Two hubs, each clamped to its own shaft, need a link that is stiff in twist and soft in every other direction.

Measure from the mid-plane between them. Each hub has a round recess with its floor at 17.3 mm and its mouth at 11.3 mm. At the floor is a centring land, 50 H7 and 1.2 mm long; from there the wall opens to 50.3 mm. The 22 mm shafts may reach 5 mm past the floors.

The link carries 25 Nm running and 50 Nm peak, and twists no more than a degree per 300 Nm. At the same time it takes 1.5 degrees, 0.25 mm of parallel offset and 0.5 mm of axial movement, flexing once a turn at 6,000 rpm without end. The offset may cost 150 N of side force. The housing is dry, 65 mm in bore, at -20 to 80 °C. Yearly need: 2,000.

Endless flexing calls for a thin wall, and torque for a thick one. Five plies of 0.12 mm that slide on each other give both: 0.6 mm in shear, but only 0.12 mm in bending. At 50 Nm the root sees 50,000/(2π x 19.3² x 0.6) = 36 MPa.

The plies are 304 tubes, nested and hydroformed together, and left unannealed to keep their cold-worked strength. Four folds at 5 mm pitch run from 38 mm inside to 57 mm outside, a ratio of 1.5 that forming can reach. That leaves 8 mm round the shafts and 1.9 mm between neighbouring flanks.

At each end a half fold is rolled down to a straight cuff, 49.96 mm outside, which slips into the land and leaves a gap for epoxy along the wider wall. The cuffs reach both floors, 34.6 mm apart, and a 0.3 mm chamfer leads them in. Endurance still has to be proved on samples.

The part in CadQuery (millimetres):

```python
"""Bellows, its axis along Z; the mid-plane between the hubs lies at z = 12.5."""

import math

import cadquery as cq

LENGTH = 76
HUB_W = 26.7
RECESS_D = 50
RECESS_DEPTH = 6
BELLOWS_OD, FOLDS, PITCH = 57, 4, 5
PLIES, PLY = 5, 0.12  # thin for the flexing, many for the torque, seam-welded together round each cuff
BELLOWS_ID, KNEE_R = 38, 1
CUFF_PLAY, CUFF_CHAMFER = 0.04, 0.3
FLOOR_Z = HUB_W - RECESS_DEPTH
WALL = PLIES * PLY
FOLD_R = PITCH / 4
CUFF_OD = RECESS_D - CUFF_PLAY
BELLOWS_L = LENGTH - 2 * FLOOR_Z
FORMED_L = (FOLDS + 1) * PITCH  # the folds, and a half fold at each end that is rolled down to a cuff


def bellows_core(offset):
    """All within the bellows line, moved outward by offset from the middle of the wall; the first root lies half a pitch above z = 0."""
    crest = (BELLOWS_OD - WALL) / 2 - FOLD_R
    root = (BELLOWS_ID + WALL) / 2 + FOLD_R
    cuff = (CUFF_OD - WALL) / 2
    roots = [(i + 0.5) * PITCH for i in range(FOLDS + 1)]
    start, end = (FORMED_L - BELLOWS_L) / 2, (FORMED_L + BELLOWS_L) / 2

    root_r, crest_r, knee_r = FOLD_R - offset, FOLD_R + offset, KNEE_R + offset
    knee_x = cuff - KNEE_R
    low_knee_z = roots[0] - FOLD_R - KNEE_R
    high_knee_z = roots[-1] + FOLD_R + KNEE_R
    diagonal = knee_r * math.sqrt(0.5)

    line = (
        cq.Workplane("XZ")
        .moveTo(0, start)
        .lineTo(cuff + offset, start)
        .lineTo(cuff + offset, low_knee_z)
        .threePointArc((knee_x + diagonal, low_knee_z + diagonal), (knee_x, low_knee_z + knee_r))
        .lineTo(root, roots[0] - root_r)
    )
    for z in roots[:-1]:
        middle = z + PITCH / 2
        line = (
            line.threePointArc((root - root_r, z), (root, z + root_r))
            .lineTo(crest, middle - crest_r)
            .threePointArc((crest + crest_r, middle), (crest, middle + crest_r))
            .lineTo(root, z + PITCH - root_r)
        )
    return (
        line.threePointArc((root - root_r, roots[-1]), (root, roots[-1] + root_r))
        .lineTo(knee_x, high_knee_z - knee_r)
        .threePointArc((knee_x + diagonal, high_knee_z - diagonal), (cuff + offset, high_knee_z))
        .lineTo(cuff + offset, end)
        .lineTo(0, end)
        .close()
        .revolve(360, (0, 0, 0), (0, 1, 0))
    )


bellows = (
    bellows_core(WALL / 2)
    .edges("<Z or >Z")
    .chamfer(CUFF_CHAMFER)
    .cut(bellows_core(-WALL / 2))
)

result = bellows
```
